Two long drive shafts run through a robot's forearm, from motors at the elbow to gears at the wrist. Each consists of a splined steel socket at either end and the piece wanted here, which joins them: 3,000 a year. The sockets have a 28 mm collar, then a spigot 24.54 mm across and 20 mm long with a 13 mm bore. Their collars face each other 764 mm apart, and the whole shaft is 814 mm long, held only at its ends. It turns at up to 5,200 rpm with 19 Nm peak, and passes a 36 mm wide gap in the casting.

Speed decides this piece, not torque. Held at its ends over 814 mm, a solid 28 mm bar would start to whirl at about 5,150 rpm, within the working range. A tube of 28 x 2 mm has more stiffness for its mass and whirls at about 6,800 rpm, 30 % above the top speed. It leaves 4 mm all round in the gap.

Torsion is slight: 19 Nm gives about 11 MPa at the reamed ends. Ordinary S355 precision tube is therefore strong enough, sawn to 764 mm. As delivered it is not straight enough: the usual 1.5 mm per metre allows a bow of 1.15 mm, which grows to about 2.8 mm at 5,200 rpm, leaves only 1.2 mm in the gap and shakes the arm with some 500 N. Each tube must therefore be straightened before reaming, until its middle runs out by no more than 0.2 mm when it is turned on its ends. That is a bow of 0.1 mm, which grows to about 0.25 mm at full speed.

Both ends are reamed to 24.5 mm, 21 mm deep, so that the 20 mm spigots go fully home and their collars meet the tube's ends. The 0.04 mm interference holds an estimated four times the peak torque, without keys or welds that would unbalance the shaft. Reaming in a jig keeps both seats in line with the tube.

The model, in CadQuery:

```python
"""Connecting tube."""

import cadquery as cq

ARM_BACK = -165
ARM_FRONT = 680
INPUT_FLOOR = 78
PINION_SEAT = 12 - INPUT_FLOOR

PINION_SHOULDER = PINION_SEAT - 22
SOCKET_L, SOCKET_HEAD = 45, 25
LINE_SHAFT_D, LINE_SHAFT_BORE = 28, 24
SOCKET_SEAT = 24.5
SPRING = (20, 1.6, 15)  # outside, wire, fitted length
MOTOR_COLLAR = 6
LINE_SHAFT_L = ARM_FRONT - ARM_BACK + INPUT_FLOOR + PINION_SHOULDER - MOTOR_COLLAR - SPRING[2] - 2 * SOCKET_HEAD

depth = SOCKET_L - SOCKET_HEAD + 1
# Diameter and full-diameter depth of the drill that opens a hole.
pilot_d, pilot_depth = SOCKET_SEAT - 0.25, depth + 1

hole_body = (
    cq.Workplane("XZ")
    .polyline([
        (0, 0),
        (SOCKET_SEAT / 2, 0),
        (SOCKET_SEAT / 2, -depth),
        (pilot_d / 2, -depth),
        (pilot_d / 2, -pilot_depth),
        (0, -pilot_depth - 0.3 * pilot_d),
    ])
    .close()
    .revolve(360, (0, 0), (0, 1))
)

result = (
    cq.Workplane("XY")
    .circle(LINE_SHAFT_D / 2)
    .circle(LINE_SHAFT_BORE / 2)
    .extrude(LINE_SHAFT_L)
    .cut(hole_body.rotate((0, 0, 0), (1, 0, 0), 180))
    .cut(hole_body.translate((0, 0, LINE_SHAFT_L)))
)
```
